A vertical post stands on a horizontal 60 mm square tube and must be clamped there without drilling the tube. The post is a channel 130 mm wide, 70 mm deep and 6 mm thick, open to the rear; its front face lies 10 mm behind the tube's axis. Two M10 U-bolts with legs 72 mm apart straddle the tube, and their nuts must be reached from above. The foot joins post and U-bolts. It passes on up to 14 kN along the post's depth and 5.9 kN upward. On one side the next post stands 210 mm away with its own foot, so each may reach 105 mm from its post's centre. It works outdoors, and 80 are needed a year.

A flat plate welded under the channel is enough: laser-cut S355, 171 × 144 × 10 mm.

The two U-bolts stand 90 mm apart; inside the channel there would be room for 30 mm more. One stands 80 mm from the post's centre, outside the channel, where its nut clears the wall by nearly 6 mm. The other goes through inside the channel, 10 mm past the centre, and its rear nut is reached through the open back. The long side ends at 96 mm, which keeps 18 mm between two feet that face each other.

The upward pull bends the plate between the channel's web and the front legs, 46 mm away. The inner U-bolt stands close to the post's centre and takes 80 / 90 of the 5.9 kN, and its front leg at most half of that, 2,622 N. On a strip 50 mm wide this gives 2,622 × 46 / (50 × 10² / 6) = 145 MPa, well below the 355 MPa at which S355 yields.

The plate stands 10 mm proud of the channel at its short side and at the rear, which leaves a ledge for the fillet weld. The 11 mm holes are cut with the outline.

CAD program (OpenSCAD, mm):

```openscad
// Post foot. x = 0 is the post's centre and y = 320 the tube's axis; y grows to the rear.

$fn = 96;

clear_10 = 11;  // clearance hole, ISO 273
lower_tube_y = 320;
foot_t = 10;
foot_x = [-96, 75];
foot_y = [266, 410];
foot_clamps = [-80, 10];
u_bolt_half = 36;
corner_r = 10;
eps = 0.01;

sides = [-1, 1];

module outline() {
    offset(r = corner_r)
        translate([foot_x[0] + corner_r, foot_y[0] + corner_r])
            square([foot_x[1] - foot_x[0] - 2 * corner_r, foot_y[1] - foot_y[0] - 2 * corner_r]);
}

difference() {
    linear_extrude(foot_t)
        outline();

    for (x = foot_clamps, s = sides)
        translate([x, lower_tube_y + s * u_bolt_half, -eps])
            cylinder(d = clear_10, h = foot_t + 2 * eps);
}
```
